This piece closes the aft end of a dry hull and carries the thruster. Quantity: 12 a year. It sees sea water at 25 bar outside and 120 N of thrust.

Datum: its forward shoulder, aft positive. Angles run from starboard (0°) over the top (90°).

- Hull ahead: 217.9 mm outside, sloping in at 11.5°. Its bore is 200 mm for 15 mm, then 197 mm from 20.5 to 42 mm deep. Eight M5 clearance holes at −10, every 45° from 22.5°.
- Equipment rack: four M4 screws at −40, on a 176 mm circle at 25, 155, 205 and 335°.
- Motor housing: 84 mm body; flange 111.9 × 4 mm seating at 108; four M4 on 98 mm.
- Bearing collar: 75.9 mm sealed spigot seating at 118; six M4 from inside on 56 mm. It is 99.8 mm outside at 165, with a 21° half angle. The sea pushes it forward with 11.3 kN.
- Shaft: 24 mm, through the middle.
- Relief valve: M10 × 1, on top.

Motor and bearings must share one axis, so I turn their seats in a single piece of 6061-T6. At twelve a year a casting pattern would not pay, and porosity would be a risk at 25 bar.

A 10 mm bulkhead lies between the motor and collar seats. The collar's 11.3 kN shears it at its 76 mm edge: 11,300 / (π × 76 × 10) = 4.7 MPa.

The skin follows a 300 mm radius into the 21° cone. The forward spigot has two grooves for 3.55 mm O-rings, ahead of a larger band with eight blind M5 threads. Internal recesses save weight. The thinnest ring, 3.7 mm under the outboard groove, sees about 66 MPa at proof pressure.

The motor flange drops into a 112 mm recess, and the collar enters a 76 mm bore with a lead-in for its seals. The valve has a sunk spot face square to the skin. Three blind threads in the skin are spare fixing points.

CAD program (build123d, mm):

```python
"""Tail cone."""

from collections import namedtuple
from functools import cache
from math import cos, radians, sin, sqrt, tan
from build123d import *

HULL_R = 115
TOP = 90
TAPER_AT, TAPER_BLEND_R, TAPER_ANGLE = 1680, 300, 21
BLEND_END = TAPER_AT + TAPER_BLEND_R * sin(radians(TAPER_ANGLE))
CONE_AT = 1740
COLLAR_AT = 1905
Recess = namedtuple("Recess", "d bore z0 z1")  # turned out of a bore, to leave weight for ballast
CONE_BLANK_PLACES = [(45, 1879), (225, 1879), (40, 1896)]
BLANK_THREAD = 11.5
PITCH = {3: 0.5, 4: 0.7, 5: 0.8, 6: 1, 8: 1.25, 10: 1, 12: 1, 15: 1, 16: 1.5, 17: 1}
CLEAR = {3: 3.4, 4: 4.5, 5: 5.5, 8: 9, 16: 16.5}
SINK = {4: 9, 5: 11.2}  # heads of ISO 10642
DRILL_POINT = 118
EDGE_BREAK = 0.3  # on the seam between fin section and cone, which a hand meets
Gland = namedtuple("Gland", "cord depth width")
GLAND_HULL = Gland(3.55, 2.8, 4.8)
GLAND_2 = Gland(2, 1.5, 2.6)
CONE_SPIGOT_D = 197
SPIGOT_L = 40
SPIGOT_PLAY = 0.08
BAND_STEP, BAND_L, BAND_RAMP, BAND_PLAY = 1.5, 14, 5.5, 0.2  # the O-rings pass 0.7 clear of the screw holes and are squeezed on a 15 degree ramp behind them
CONE_BAND_R = CONE_SPIGOT_D / 2 + BAND_STEP
LEAD_L, LEAD_R = 3, 0.8  # 15 degree lead-in
GROOVES_AT = (24, 32)
JOINT_SCREW_AT = 10
JOINT_THREAD = 8.5
HEAD_SUNK = 0.3
JOINT_ANGLES = [22.5 + 45 * k for k in range(8)]
PORT_SPOT = 27
BULKHEAD_AT, BULKHEAD_END, BULKHEAD_BORE = 1848, 1858, 30
CONE_MOUTH, CONE_KNEE, CONE_THROAT, CONE_THROAT_AT = 168, 1785, 136, 1836
CONE_RECESSES = [Recess(184, CONE_MOUTH, -28, -15), Recess(184, CONE_MOUTH, -5, 37), Recess(194, 184, 4, 22)]
COLLAR_SPIGOT = 76
COLLAR_PCD = 56
CAN_FLANGE = 112
CAN_FLANGE_T = 4
CAN_PCD = 98
VENT_AT, VENT_RECESS, VENT_DEPTH = 1795, 22, 4
FRAME_PCD, FRAME_ANGLES, FRAME_THREAD = 176, (25, 155, 205, 335), 8


def hull_radius(s):
    """Radius of the hull at a station on the tail taper. Stations are distances aft of the nose tip; the forward shoulder, z = 0 of the piece, is at 1740."""
    if s <= BLEND_END:
        return HULL_R - TAPER_BLEND_R + sqrt(TAPER_BLEND_R ** 2 - (s - TAPER_AT) ** 2)
    return hull_radius(BLEND_END) - (s - BLEND_END) * tan(radians(TAPER_ANGLE))


def polar(r, angle):
    return r * cos(radians(angle)), r * sin(radians(angle))


def bolt_circle(pcd, count, start=0):
    return [polar(pcd / 2, start + 360 * k / count) for k in range(count)]


def radial(angle, z, r):
    """A place on a round piece: its z points out from the axis, its x aft."""
    return Plane((*polar(r, angle), z), x_dir=(0, 0, 1), z_dir=(*polar(1, angle), 0)).location


def on_taper(angle, s):
    """A place on the tail cone, square to its skin."""
    return radial(angle, s - CONE_AT, hull_radius(s)) * Rot(0, TAPER_ANGLE, 0)


FLIP = Rot(0, 180, 0)
FRAME_SCREWS = [polar(FRAME_PCD / 2, a) for a in FRAME_ANGLES]
COLLAR_SCREWS = bolt_circle(COLLAR_PCD, 6)
CAN_SCREWS = bolt_circle(CAN_PCD, 4, 45)
VENT_SEAT = on_taper(TOP, VENT_AT) * Pos(0, 0, -VENT_DEPTH)
CONE_BLANKS = [on_taper(a, s) for a, s in CONE_BLANK_PLACES]


def joint_places(z, r):
    return [radial(a, z, r) for a in JOINT_ANGLES]


def facing(points, z, way=1):
    """Places on an end face that looks toward +z (way 1) or -z."""
    return [Pos(x, y, z) * (Rot() if way > 0 else FLIP) for x, y in points]


def half_section(*corners, arcs=None):
    """Half the section of a turned piece. A corner is (r, z) or (r, z, chamfer); arcs gives the radius from a corner to the next."""
    with BuildSketch(Plane.XZ) as section:
        with BuildLine():
            for k, (a, b) in enumerate(zip(corners, corners[1:] + corners[:1])):
                if arcs and k in arcs:
                    RadiusArc(a[:2], b[:2], arcs[k])
                else:
                    Line(a[:2], b[:2])
        make_face()
        for r, z, size in (c for c in corners if len(c) == 3):
            chamfer(section.vertices().sort_by_distance((r, z, 0))[0], size)
    return section.sketch


def turned(*corners, arcs=None):
    with BuildPart() as solid:
        revolve(half_section(*corners, arcs=arcs), Axis.Z)
    return solid.part


def sleeve(d, bore, z0, z1, edge=0):
    """A plain ring, with its edges broken if edge is given."""
    return turned(*[(r, z, edge) if edge and r else (r, z) for r, z in ((bore / 2, z0), (d / 2, z0), (d / 2, z1), (bore / 2, z1))])


def piston_groove(d, z, gland):
    return sleeve(d + 2, d - 2 * gland.depth, z - gland.width / 2, z + gland.width / 2)


def tap_drill(m):
    return round(m - PITCH[m] + 0.01, 1)


def drill_depth(m, depth, flat=False):
    return depth + (1.6 if flat else 2) * PITCH[m]


@cache
def blind_thread(m, depth, flat=False):
    """A tapped blind hole below z = 0; in a thin wall it is drilled flat."""
    r, deep = tap_drill(m) / 2, drill_depth(m, depth, flat)
    return turned((0, 1), (m / 2, 1), (m / 2, -depth), (r, -depth), (r, -deep), (0, -deep - (not flat) * r / tan(radians(DRILL_POINT / 2))))


@cache
def plain_hole(d, depth):
    return sleeve(d, 0, -depth, 1)


@cache
def blanked_thread(depth=BLANK_THREAD, flat=False):
    return blind_thread(5, depth, flat) + turned((0, 1), (SINK[5] / 2 + HEAD_SUNK + 1, 1), (0, -SINK[5] / 2 - HEAD_SUNK))


def seal_recess(stem):
    return stem + 2 * GLAND_2.width


@cache
def sealed_port(hole, stem, spot=PORT_SPOT, depth=24):
    """A spot face at z = 0, the recess of a face O-ring round the stem, and the hole."""
    r = seal_recess(stem) / 2
    return turned((0, 8), (spot / 2, 8), (spot / 2, 0), (r, 0), (r, -GLAND_2.depth), (hole / 2, -GLAND_2.depth), (hole / 2, -depth), (0, -depth))


def cut(tool, *places):
    """Takes a hole or groove out of the piece that is being built, at each place."""
    with Locations(*(places or [Pos()])):
        add(tool, mode=Mode.SUBTRACT)


def spigot_corners(d, z, way):
    """A spigot, from its shoulder at z to its tip."""
    band, r = (d - BAND_PLAY) / 2 + BAND_STEP, (d - SPIGOT_PLAY) / 2
    return [(band, z), (band, z + way * BAND_L), (r, z + way * (BAND_L + BAND_RAMP)), (r, z + way * (SPIGOT_L - LEAD_L)), (r - LEAD_R, z + way * SPIGOT_L)]


z = lambda s: s - CONE_AT
pilot = z(BULKHEAD_AT - CAN_FLANGE_T)
with BuildPart() as cone:
    revolve(half_section((hull_radius(CONE_AT), 0, EDGE_BREAK), (hull_radius(BLEND_END), z(BLEND_END)), (hull_radius(COLLAR_AT), z(COLLAR_AT)),
                         (COLLAR_SPIGOT / 2 + LEAD_R, z(COLLAR_AT)), (COLLAR_SPIGOT / 2, z(COLLAR_AT) - LEAD_L), (COLLAR_SPIGOT / 2, z(BULKHEAD_END)),
                         (BULKHEAD_BORE / 2, z(BULKHEAD_END)), (BULKHEAD_BORE / 2, z(BULKHEAD_AT)), (CAN_FLANGE / 2, z(BULKHEAD_AT)),
                         (CAN_FLANGE / 2, pilot, 0.8), (CONE_THROAT / 2, pilot), (CONE_THROAT / 2, z(CONE_THROAT_AT)), (CONE_MOUTH / 2, z(CONE_KNEE)),
                         (CONE_MOUTH / 2, -SPIGOT_L, 0.5), *spigot_corners(CONE_SPIGOT_D, 0, -1)[::-1], arcs={0: -TAPER_BLEND_R}), Axis.Z)
    for groove in GROOVES_AT:
        cut(piston_groove(CONE_SPIGOT_D, -groove, GLAND_HULL))
    for recess in CONE_RECESSES:
        cut(sleeve(recess.d, 0, recess.z0, recess.z1))
    cut(blind_thread(5, JOINT_THREAD), *joint_places(-JOINT_SCREW_AT, CONE_BAND_R))
    cut(blanked_thread(), *CONE_BLANKS)
    cut(blind_thread(4, FRAME_THREAD), *facing(FRAME_SCREWS, -SPIGOT_L, -1), *facing(CAN_SCREWS, z(BULKHEAD_AT), -1))
    cut(plain_hole(CLEAR[4], BULKHEAD_END - BULKHEAD_AT + 1), *facing(COLLAR_SCREWS, z(BULKHEAD_END)))
    cut(sealed_port(10, 10, VENT_RECESS, 12), VENT_SEAT)

result = cone.part
```
